- Lets a cleaning pen, made for adapters, clean the ferrule of a loose plug.
- Datum: the front end of the pen's nozzle; forward is positive.
- Nozzle: 5.1 mm in diameter for 14.5 mm behind the datum.
- Tip: 2.4 mm in diameter, its face at 8.5 mm. It can be pushed back 4.5 mm.
- Plug: 2.5 mm ferrule, which must be centred on the tip. An ST ferrule stands out by up to 8 mm; an SC ferrule sits in a housing.
- The cap goes on and off by hand. A push of 3.9 N on the nozzle would start a cleaning, so it must take less.
- A hinged cover, 8 mm in diameter, closes the plug's end and must stay shut.
- A 1 mm cord ties the cap to the pen.
- 300,000 a year.

Ferrule travel fixes the length. The mouth stands 3.8 mm beyond the tip's face, so an 8 mm ferrule pushes the tip back by 4.2 mm of its 4.5. The 2.55 mm bore centres the ferrule. A cone behind it leads the tip in when the cap goes on. Round the mouth a 4.4 mm spigot rises 3.1 mm from a seat for the plug's housing.

The nozzle's socket is 9.1 mm deep and tapers to 5.3 mm. To hold without a hard push, a slit frees one tongue in the wall, whose pad presses the nozzle by 0.35 mm. Even at 4 N of grip, friction of 0.3 on both sides and the pad's gentle ramp add up to about 3 N. This is to be tested.

Moulded PP suits the tongue and the snap features. Two 1 mm pivots carry the cover, a ramped bead opposite holds it shut, and an eye takes the cord.

The part in CadQuery (millimetres):

```python
"""Guide cap. Z runs forward from the end that goes over the nozzle; the brief's datum, the nozzle's front end, comes to z = SOCKET_H.
NOZZLE_X and TIP_X are places along the pen, where forward is negative; only their difference counts here."""

from math import radians, tan
import cadquery as cq

PLAY = 0.2
DRAFT = 0.5
SNAP = 0.3
LEAD_IN = 0.3
SLIT = 1  # frees a spring arm
TETHER_HOLE = 1.2
NOZZLE_X, NOZZLE_END_D = -36.5, 5.1  # enters the 9.0 x 7.4 mouth of an SC adapter and seats 7 before the ferrule, IEC 61754-4
TIP_X = -45
CAP_D = 8
CAP_H = 17
COVER_WALL = 0.7
SEAT_D, SEAT_H = 6.2, 1.3  # a plug's housing seats here, above the hinge
BEAD_ARC, BEAD = 30, [(3, 0.1), (CAP_D / 2 - COVER_WALL + SNAP, 0.7), (3, SEAT_H)]  # (r, z) of the catch that holds the cover shut
GUIDE_BORE, SPIGOT_D, SPIGOT_H, SPIGOT_TOP, TIP_DEPTH = 2.55, 4.4, 3.1, 3.4, 3.8  # for a plug's 2.5 mm ferrule, IEC 61754-4, -2 and -13
MOUTH_Z = CAP_H + SEAT_H + SPIGOT_H
SOCKET_D, SOCKET_H, CONE_D, CONE_H, EYE_R = 5.3, MOUTH_Z - TIP_DEPTH - NOZZLE_X + TIP_X, 3.4, 3, 1.3
TONGUE_Z, TONGUE_W, PAD_W, GRIP = 2.3, 3.4, 1.4, 0.35
PAD_Y = NOZZLE_END_D - SOCKET_D / 2 - GRIP
HINGE_X = -4.4
PIVOT_D = 1
KNUCKLE_R = 0.8
KNUCKLE_W = 1.2
CLIP_R = 1.25
CLIP_W = 0.9


def slope(angle):
    return tan(radians(angle))


def make_socket():
    """The room in the cap for the nozzle's end, and the cone that leads the tip into the guide bore."""
    r = SOCKET_D / 2 + SOCKET_H * slope(DRAFT)
    room = (
        cq.Workplane("XZ")
        .polyline([(0, 0), (r + LEAD_IN, 0), (r, LEAD_IN), (SOCKET_D / 2, SOCKET_H), (CONE_D / 2, SOCKET_H),
                   (GUIDE_BORE / 2, SOCKET_H + CONE_H), (0, SOCKET_H + CONE_H)])
        .close()
        .revolve(360, (0, 0), (0, 1))
    )
    pad = (  # the tongue's pad rises on a long ramp
        cq.Workplane("YZ")
        .polyline([(r, TONGUE_Z), (CAP_D / 2, TONGUE_Z), (CAP_D / 2, SOCKET_H), (PAD_Y, SOCKET_H), (PAD_Y, SOCKET_H - SLIT - LEAD_IN)])
        .close()
        .extrude(PAD_W / 2, both=True)
    )
    return room.cut(pad)


r, seat, socket = CAP_D / 2, CAP_H + SEAT_H, make_socket()
hinge = cq.Workplane("XZ", origin=(HINGE_X, 0, CAP_H))

cap = (  # the spigot's top is coned, so that the cover swings clear of it
    cq.Workplane("XZ")
    .polyline([(GUIDE_BORE / 2, 0), (r, 0), (r, CAP_H), (SEAT_D / 2, CAP_H), (SEAT_D / 2, seat), (SPIGOT_D / 2, seat), (SPIGOT_D / 2, MOUTH_Z - SLIT),
               (SPIGOT_TOP / 2, MOUTH_Z), ((GUIDE_BORE + LEAD_IN) / 2, MOUTH_Z), (GUIDE_BORE / 2, MOUTH_Z - LEAD_IN)])
    .close()
    .revolve(360, (0, 0), (0, 1))
    .cut(socket)
)

# a slit frees the tongue
w = TONGUE_W / 2
slit = (
    cq.Workplane("XZ", origin=(0, SOCKET_D / 4, 0))
    .polyline([(-w - SLIT, TONGUE_Z), (-w, TONGUE_Z), (-w, SOCKET_H - SLIT), (w, SOCKET_H - SLIT),
               (w, TONGUE_Z), (w + SLIT, TONGUE_Z), (w + SLIT, SOCKET_H), (-w - SLIT, SOCKET_H)])
    .close()
    .extrude(-r)
)
cap = cap.cut(slit)

# room for the cover's clips, the knuckle with its pivots, the tether's eye, and the catch
clip_room = hinge.circle(CLIP_R + PLAY / 4).extrude(r, both=True)
knuckle = (
    hinge.moveTo(0, -KNUCKLE_R)
    .lineTo(2 * KNUCKLE_R, -2 * KNUCKLE_R)
    .lineTo(2 * KNUCKLE_R, KNUCKLE_R)
    .lineTo(0, KNUCKLE_R)
    .threePointArc((-KNUCKLE_R, 0), (0, -KNUCKLE_R))
    .close()
    .extrude(KNUCKLE_W / 2, both=True)
)
pivots = hinge.circle(PIVOT_D / 2).extrude((KNUCKLE_W + PLAY) / 2 + CLIP_W, both=True)
eye = (
    cq.Workplane("XZ", origin=(-r - EYE_R / 2, 0, EYE_R))
    .circle(EYE_R)
    .circle(TETHER_HOLE / 2)
    .extrude(KNUCKLE_W / 2, both=True)
)
bead = (
    cq.Workplane("XZ", origin=(0, 0, CAP_H))
    .polyline(BEAD)
    .close()
    .revolve(BEAD_ARC, (0, 0), (0, 1))
    .rotate((0, 0, 0), (0, 0, 1), -BEAD_ARC / 2)
)

result = cap.cut(clip_room).union(knuckle).union(eye).union(pivots).union(bead)
```
